A yoke for heavy rolls tilts between two fixed legs. This part is the journal on one side of it. The yoke is lifted into place between the legs first, so the journal has to go in from outside.

Datum: the mouth of the socket in the yoke's shaft. Outboard is positive.

- Socket: 40 mm bore, 50 mm deep, with an M12 thread 30 mm deep in its floor.
- Bush in the leg: 40 mm bore, from 2.2 to 64.2 mm. The boss round it ends at 66.2 mm.
- Separate shims set the yoke's end play, so this part must not.
- Load: up to 18 kN at the bush, square to the axis.
- Motion: 90 degrees, slowly, greased.
- Removable with hand tools.
- 60 a year.

The journal is a short cantilever out of the socket. With 18 kN at the bush's middle, 33 mm from the mouth, it bends with 600 N m. On 40 mm diameter with a 13.5 mm bore that is 97 MPa, repeated at every tilt. I choose quenched and tempered 42CrMo4, which also gives a hard-wearing surface to grind.

One diameter, 39.95 mm, runs through socket and bush alike, so the piece slides in from outside past both. An M12 screw through its middle pulls it against the socket's floor. The screw's head sinks into a 20 mm counterbore, 13 mm deep.

A head of 60 × 8 mm covers the boss's end. It stands 3 mm clear of it, and leaves the end play to the shims.

The piece is turned from bar and its journal ground. To remove it, one undoes the screw and draws it out by the head.

The part in build123d (millimetres):

```python
"""Trunnion. z = 0 is its inner end, on the socket's floor, 50 mm inboard of the socket's mouth; +z points outboard."""

import math
from build123d import *

RUN = 0.05
END_PLAY = 0.2
LEAD = 1
CLEAR = {5: 5.5, 6: 6.6, 8: 9, 10: 11, 12: 13.5, 16: 17.5, 20: 22}
TILT_BOSS_X = 295
TILT_BOSS_L = 60
TILT_FLANGE = (62, 4)
TRUNNION_D = 40
TRUNNION_IN = 50
TRUNNION_HEAD = (60, 8)
TRUNNION_PLAY = 3
SHIM = (50, 2)
SHAFT_END = TILT_BOSS_X - TILT_FLANGE[1] - END_PLAY - SHIM[1]


def outline(corners, bevel=False):
    """A face through corners (x, y) or (x, y, size): rounded with that radius, or chamfered. A negative size is always a radius."""
    corners, runs = [c for k, c in enumerate(corners) if tuple(c[:2]) != tuple(corners[k - 1][:2])], []
    for a, b, c in zip(corners[-1:] + corners[:-1], corners, corners[1:] + corners[:1]):
        here, size = Vector(b[:2]), b[2] if len(b) > 2 else 0
        rounded, size = size < 0 or (size > 0 and not bevel), abs(size)
        u, v = (Vector(a[:2]) - here).normalized(), (Vector(c[:2]) - here).normalized()
        half = math.radians(u.get_angle(v)) / 2
        back = size / math.tan(half) if rounded else size
        crown = here + (u + v).normalized() * (size / math.sin(half) - size) if rounded else None
        runs.append((here + u * back, crown, here + v * back))
    edges = []
    for (start, crown, end), (following, _, _) in zip(runs, runs[1:] + runs[:1]):
        if (end - start).length > 1e-6:
            edges.append(Edge.make_line(start, end) if crown is None else Edge.make_three_point_arc(start, crown, end))
        if (following - end).length > 1e-6:
            edges.append(Edge.make_line(end, following))
    face = Face(Wire(edges))
    return face if face.normal_at().Z > 0 else -face


def half_section(points):
    """Half the section of a round piece, from corners (diameter, z), (diameter, z, chamfer) or (diameter, z, -radius)."""
    return Plane.XZ * outline([(p[0] / 2, *p[1:]) for p in points], bevel=True)


TRUNNION_L = TILT_BOSS_X + TILT_BOSS_L + TRUNNION_PLAY - SHAFT_END + TRUNNION_IN

d, t = TRUNNION_HEAD
with BuildPart() as p:
    revolve(half_section([(CLEAR[12], 0), (TRUNNION_D - RUN, 0, LEAD), (TRUNNION_D - RUN, TRUNNION_L), (d, TRUNNION_L), (d, TRUNNION_L + t, LEAD), (20, TRUNNION_L + t), (20, TRUNNION_L + t - 13), (CLEAR[12], TRUNNION_L + t - 13)]))

result = p.part
```
